Each bogie of a rail-hung robot swivels on one pin, and the robot's body hangs from it. 60 pins a year.

Heights are measured down from the underside of the bogie's beam.
- Beam: 11.5 mm thick, a 16 mm centring hole, four countersunk M5 holes on a 38 mm circle.
- Column of the body: its top is at 10 mm, with a 39 mm opening.
- Bearing in the column: double-row 3204, 20 x 47 x 20.6, from 14 to 34.6 mm; its inner ring's face is 28.6 mm across.
- Below the bearing the column is open, 43 mm across, for another 40 mm.

The pin carries 550 N of steady pull and turns by up to 9°. In a buffer stop the bogie is pushed along the rail with 1,900 N, 75 mm above the bearing's upper face. The bearing must be clamped and the joint must not work loose. Wet, salty air.

The buffer stop decides the size. At the bearing's upper face it bends the pin with 1,900 × 75 = 142 N m. In the 20 mm section that is 181 MPa. The nut's pull adds to it: at 40 N m it clamps with about 40,000 / (0.2 × 16) = 12,500 N, which is 40 MPa more. Together that is 221 MPa, against about 240 for 303 stainless at yield. The margin is thin, but the bearing's bore fixes the diameter. 303 turns well and, uncoated, resists rust far better than plain steel.

A 27 mm shoulder bears on the inner ring. Above it a head 50 mm across and 8 thick leaves 2 mm to the column. Four M5 threads in the head hold the beam, and a spigot 6 mm high centres it. Below, an M16 thread takes a washer and a lock nut that clamp the inner ring. A 13 mm relief runs 1 mm into the bearing, so that the washer meets the ring and not the pin. The nut gets 40 N m and no more: the 120 N m or so that is usual for M16 would put about 280 MPa on the relief and stretch it. The pin is turned from bar, and the head's threads are tapped in a jig.

CAD program (CadQuery, mm):

```python
"""Kingpin; z points up, and the underside of the bogie's beam is at z = 362."""

import cadquery as cq

BEAM_Z = 362
KINGPIN_D, KINGPIN_HEAD_D, KINGPIN_HEAD_T, KINGPIN_PCD, KINGPIN_SEAT_Z = 20, 50, 8, 38, 348
BEARINGS = {"3204": (20, 47, 20.6, 28.6)}  # bore, outside, width, inner ring
SLIP_FIT = 0.04


def steps(z, *rows):
    """Corners for (diameter, up to z) rows from z on."""
    corners = []
    for d, to in rows:
        corners, z = corners + [(d / 2, z), (d / 2, to)], to
    return corners


KINGPIN_NUT_Z = KINGPIN_SEAT_Z - BEARINGS["3204"][2]

head = BEAM_Z - KINGPIN_HEAD_T
bottom, top = KINGPIN_NUT_Z - 24, BEAM_Z + 6
rows = [(16, KINGPIN_NUT_Z - 3), (13, KINGPIN_NUT_Z + 1), (KINGPIN_D, KINGPIN_SEAT_Z), (27, head), (KINGPIN_HEAD_D, BEAM_Z), (16 - SLIP_FIT, top)]
pin = (
    cq.Workplane("XZ")
    .polyline([(0, bottom), *steps(bottom, *rows), (0, top)])
    .close()
    .revolve(360, (0, 0, 0), (0, 1, 0))
    .faces("<Z or >Z")
    .edges()
    .chamfer(1)
)
holes = (
    cq.Workplane("XY", origin=(0, 0, head))
    .polarArray(KINGPIN_PCD / 2, 45, 360, 4)
    .circle(5 / 2)
    .extrude(KINGPIN_HEAD_T)
)

result = pin.cut(holes)
```
